Screwed into an upright brass port, this piece guides the piston of a pump's unloader and clamps the bypass seat, whose top lies 19 mm below the port's face. The port is 19 mm wide to 3.4 mm down, M18 x 1 to 10.5 mm and 16 mm wide from 12 to 17.5 mm, then 15 mm wide past the seat's top; hose water at up to 190 bar enters 10 mm down, must reach the piston's upper side and be sealed from above and below by 16 x 1.5 and 13 x 1.5 mm O-rings. The piston has a 9.95 mm head from 17 to 11.5 mm below the face, moves 2 mm down, and has a 6 mm spindle with a 2.5 x 12 mm cross pin 31 mm above the face that must not turn; a spring of 13.6 mm bore and 20 mm outside presses on the guide 12 mm up with 390 to 465 N, and nuts on the spindle come down to 37 mm. Volume: 20,000 a year.

One turned piece can be cylinder, clamp and spring seat. Brass from 22 mm hexagon bar suits the water and leaves the spanner flats ready.

The foot must bear on the bypass seat, so the hexagon stays 0.3 mm clear of the port's face. That would leave the upper O-ring's groove open, so a 1.2 mm collar closes it inside the counterbore. Tightening to 25 N m gives about 7 kN, more than the 5.4 kN that 190 bar lifts with.

A 10 mm bore holds the piston's head and ends 8 mm below the face, which leaves 3.5 mm above the head. A 2 mm cross hole lets hose pressure in there. The lower O-ring sits in a groove 14.6 mm down.

Above the spring's shoulder a 13 mm neck centres the coils and guides the spindle in a 6.03 mm bore, up to 34 mm. A 3 mm slot in its top takes the cross pin.

CAD program (CadQuery, mm):

```python
"""Unloader guide. Origin on the port's face, which is at TOWER_Z on the scale of the heights below. Its foot clamps the bypass seat, at 25 N m, and its hexagon stays clear."""

from math import cos, radians, tan
import cadquery as cq

PLAY = 0.05  # running fits
RELIEF = 2.2  # thread reliefs, which also hold the O-rings of the ports
LEAD = 0.4
LEAD_ANGLE = 30
LEAD_RUN = 1 / tan(radians(LEAD_ANGLE))
TOWER_Z = 48
STACK_GAP = 0.3  # left between the hexagon and the port's face, so that the guide bears on its foot only
GUIDE_COLLAR = 1.2  # closes the groove of the unloader guide's O-ring
PILOT_Z = 37.8
DRILLING = 2  # cross hole that lets hose pressure in above the piston's head
GUIDE_THREAD = 9
PISTON_D = 10
SPINDLE_D = 6
PISTON_TRAVEL = 2
SPRING_FOOT = 60
NECK_TOP = 82
SLOT_W = 3
SLOT_FOOT = 74
CEILING, HEAD_FOOT = 40, 31
BYPASS_TOP = HEAD_FOOT - PISTON_TRAVEL


def spin(points):
    """Revolves the half section (r, z) about the Z axis."""
    return cq.Workplane("XZ").polyline(points).close().revolve(360, (0, 0), (0, 1))


def groove(r, z, width=2, depth=1.15):
    """Corners of an O-ring groove centred at z, for a half section that runs upward."""
    return [(r, z - width / 2), (r - depth, z - width / 2), (r - depth, z + width / 2), (r, z + width / 2)]


def threaded_end(d, length):
    """Corners of a fine thread that hangs under z = 0, with its relief."""
    return [(d / 2 - 0.7, -length), (d / 2, 0.7 - length), (d / 2, -RELIEF), (d / 2 - 0.7, -RELIEF), (d / 2 - 0.7, 0)]


foot, shoulder, top, collar = BYPASS_TOP - TOWER_Z, SPRING_FOOT - TOWER_Z, NECK_TOP - TOWER_Z, (19 - PLAY) / 2
screwed = [(r, z - GUIDE_COLLAR) for r, z in threaded_end(18, GUIDE_THREAD - GUIDE_COLLAR)]
guide = spin([
    (0, foot), (7, foot), (7, -17), (7.65, -17), (7.95, -16.6), *groove(7.95, -14.6), (7.95, -12.4), (7.2, -12.4), (7.2, -GUIDE_THREAD), *screwed,
    (collar, -GUIDE_COLLAR), (collar, STACK_GAP), (10.8, STACK_GAP), (12.5, STACK_GAP + 1), (12.5, shoulder - 1), (10.8, shoulder),
    (6.5, shoulder), (6.5, top - 0.5), (6, top), (0, top),
])

# hexagon, 22 across flats, with corners on the X axis
flat = 22 / 2
corner = flat / cos(radians(30))
hexagon = [(corner, 0), (corner / 2, flat), (-corner / 2, flat), (-corner, 0), (-corner / 2, -flat), (corner / 2, -flat)]
waste = cq.Workplane("XY").circle(22).polyline(hexagon).close().extrude(shoulder)
guide = guide.cut(waste)

# stepped bore for piston and spindle, with lead-ins
piston_r, spindle_r = PISTON_D / 2, (SPINDLE_D + 0.03) / 2
ceiling = CEILING - TOWER_Z
bore = spin([
    (0, foot - 2), (piston_r + LEAD, foot - 2), (piston_r + LEAD, foot), (piston_r, foot + LEAD * LEAD_RUN), (piston_r, ceiling),
    (spindle_r + LEAD, ceiling), (spindle_r, ceiling + LEAD * LEAD_RUN), (spindle_r, top), (0, top),
])
guide = guide.cut(bore)

cross_hole = cq.Workplane("YZ", origin=(-30, 0, PILOT_Z - TOWER_Z)).circle(DRILLING / 2).extrude(60)
guide = guide.cut(cross_hole)

slot_foot = SLOT_FOOT - TOWER_Z
slot = cq.Workplane("XY", origin=(0, 0, slot_foot)).rect(SLOT_W, 14).extrude(top - slot_foot)
guide = guide.cut(slot)

result = guide
```
